Every servo motor must carry its ratings, type and serial number for its whole life, through wash-down and oil, at body temperatures up to 100 °C. This part carries that text.

It lies on a flat of the painted aluminium housing. The flat is 66 mm wide and 164 mm long, with edges rounded 1.5 mm. Four drive rivets hold the part: 2 mm shanks, 3.6 mm heads, 56 mm apart along the motor and 40 mm across it. The rivets are 4 mm long under the head and need at least 2.5 mm of that in the housing wall.

No load acts on it beyond handling and cleaning. We use 6,000 a year.

The text has to outlast wash-down, so a metal plate is safer than a label. I use 5052-H32 aluminium, the same family of metal as the housing, pierced and blanked in one compound die.

At 0.8 mm it is stiff enough to lie flat between rivets. It also leaves 3.2 mm of each rivet for the housing, more than the 2.5 mm needed.

The plate is 74 mm long and 49 mm wide. That keeps it well inside the 66 mm flat and leaves 7.9 mm of metal beyond the rivet holes lengthwise and 3.4 mm across.

The holes are 2.2 mm. They take up small errors in the drilled pattern, and the 3.6 mm heads still cover them. Corners are rounded to 2 mm, so they don't catch on a cloth or a hand.

The model, in CadQuery:

```python
"""Rating plate."""

import cadquery as cq

PLATE_L = 74
PLATE_W = 49
PLATE_T = 0.8
RIVETS = [(i * 28, j * 20) for i in (-1, 1) for j in (-1, 1)]
RIVET_CLEAR = 2.2

result = (
    cq.Workplane("XY")
    .box(PLATE_L, PLATE_W, PLATE_T, centered=(True, True, False))
    .edges("|Z")
    .fillet(2)
    .faces(">Z")
    .workplane(origin=(0, 0, PLATE_T))
    .pushPoints(RIVETS)
    .hole(RIVET_CLEAR)
)
```
